Range sensors under a robot's screen look down past its shelves for stairs. Each of these parts aims two of them. Datum: the centre of an opening in the housing's underside.
- Opening: 48 mm across, 58 mm front to back.
- Directions: one sensor looks forward and one rearward, each 35° from straight down, with a view 45° wide that nothing may cut.
- Sensor: body 24 × 16 × 10 mm, lens 8 mm across and 3 mm long. Its 3 mm ears take two 2.9 × 9.5 mm tapping screws, 30 mm apart.
- Fixing: an upright metal frame, its back face 28 mm in front of the datum, with M4 studs 41 and 55 mm above the underside, pointing rearward.
- Load: the sensors, 8 g each. Indoors.
- 400 a year.

Two sensors aimed apart need two slopes. I set them as a roof with 35° sides and put each sensor on the outside, looking through the roof and across under the ridge. Both views then leave by one mouth, and the part fits the opening with 1 mm to spare all round.

Over the mouth the roof is 3 mm thick, the length of the lens, so the lens ends at the inner face and no edge shades it. The mouth is 20 mm wide. Beside it the ends stay solid, 13 mm each, and take the screws in pilot holes 7.5 mm deep.

A lug 3 mm thick and 62 mm high rises along the front edge and lies flat on the frame. Two studs, one above the other, keep it from turning, so the aim needs no adjustment.

Sloped holes and hollow roof would make milling awkward; nylon powder printing forms them in one piece. Black nylon needs no paint.

CAD program (OpenSCAD, mm):

```openscad
// Cliff mount. A roof over a mouth in the screen's underside: each slope aims one sensor, and a lug holds it to the frame.
//
// The origin is 1 mm above the centre of the opening in the underside; the front is -y.

$fn = 96;

eps = 0.01;
SIDES = [1, -1];
CLEAR_4 = 4.5;  // clearance hole for M4, ISO 273 medium
PILOT_L = 7.5;  // for a tapping screw in nylon
CLIFF_TILT = 35;
CLIFF_PITCH = 30;
CLIFF_LENS = [8, 3];
CLIFF_SEAT = 10.5;
CLIFF_MOUNT = [46, 56, 4];
CLIFF_RIDGE = 20;
CLIFF_MOUTH = 20;
CLIFF_LUG = [20, 3, 62];
CLIFF_STUD_Z = [40, 54];
HEAD_BOSS = [7, 2.3];

// A gable in the YZ plane, carried down below z = 0 by `below`.
module roof(ridge, below = 0) {
    half = ridge / tan(CLIFF_TILT);
    polygon([[-half, -below], [half, -below], [half, 0], [0, ridge], [-half, 0]]);
}

// Extrudes a YZ profile along x, centred.
module along_x(length) {
    rotate([90, 0, 90])
        linear_extrude(length, center = true)
            children();
}

module on_slopes() {
    for (s = SIDES)
        translate([0, s * CLIFF_SEAT, CLIFF_RIDGE - CLIFF_SEAT * tan(CLIFF_TILT)])
            rotate([-s * CLIFF_TILT, 0, 0])
                children();
}

// A hole from the surface at z = 0 down to `depth`.
module bore(d, depth) {
    translate([0, 0, -depth])
        cylinder(d = d, h = depth + eps);
}

module body() {
    along_x(CLIFF_MOUNT[0]) {
        intersection() {
            roof(CLIFF_RIDGE, eps);
            translate([-CLIFF_MOUNT[1] / 2, 0])
                square([CLIFF_MOUNT[1], CLIFF_RIDGE + eps]);
        }
        translate([-CLIFF_MOUNT[1] / 2, 0])
            square([CLIFF_MOUNT[1], CLIFF_MOUNT[2]]);
    }
    translate([-CLIFF_LUG[0] / 2, -CLIFF_MOUNT[1] / 2, 0])
        cube(CLIFF_LUG);
}

module mount() {
    difference() {
        body();

        along_x(CLIFF_MOUTH)
            roof(CLIFF_RIDGE - CLIFF_LENS[1] / cos(CLIFF_TILT), eps);

        for (z = CLIFF_STUD_Z)
            translate([0, 0, z])
                rotate([90, 0, 0])
                    cylinder(d = CLEAR_4, h = CLIFF_MOUNT[1] + 2, center = true);

        on_slopes() {
            bore(CLIFF_LENS[0] + 0.4, CLIFF_LENS[1] + 1);
            for (s = SIDES)
                translate([s * CLIFF_PITCH / 2, 0, 0])
                    bore(HEAD_BOSS[1], PILOT_L);
        }
    }
}

mount();
```
